A robot's connector box has two spare openings for sockets that customers may add later. Until then, each needs a closure that can be taken off again.

- Opening: 78 × 38 mm, in a flat steel wall.
- Four M4 threads surround it, at 60 × 54 mm centres about its middle.
- A foam gasket goes between closure and wall. It is 3 mm thick and pressed to 2 mm.
- The two openings are 108 mm apart, side by side. Other fittings above and the box's edge below leave each closure a height of 78 mm, centred on its opening.
- The closure must keep out coolant, and water 1 m deep for a short time.
- Fitters handle it without gloves.
- 3,000 a year.

One metre of water presses on the opening with only about 30 N, so the plate's real task is to squeeze the gasket evenly. Flat 2 mm DC01 sheet does that.

The outline is 100 × 66 mm. It overlaps the opening by 11 mm at the ends and 14 mm above and below, which gives the gasket a broad land. The screws pass through that land, outside the opening. Their threads lead into the box, so thread locker seals them. Side by side, two plates leave 8 mm between them.

Four 4.5 mm holes give the M4 screws room for scatter. The corners have an 8 mm radius. The plate is laser-cut in one pass with its holes and needs no bend. Tumbling takes the sharp edges off for bare hands and helps the paint to hold there.

The model, in CadQuery:

```python
"""Blank plate."""

import cadquery as cq

CLEAR = {3: 3.4, 4: 4.5, 5: 5.5, 6: 6.6, 8: 9, 10: 11, 12: 13.5, 16: 18}
SHEET = 2
BLANK_SIZE = (100, 66)
BLANK_SCREWS = (60, 54)

thickness = SHEET

result = (
    cq.Workplane("XY")
    .box(*BLANK_SIZE, thickness, centered=(True, True, False))
    .edges("|Z")
    .fillet(8)
    .faces(">Z")
    .workplane(origin=(0, 0, thickness))
    .rarray(*BLANK_SCREWS, 2, 2)
    .hole(CLEAR[4])
)
```
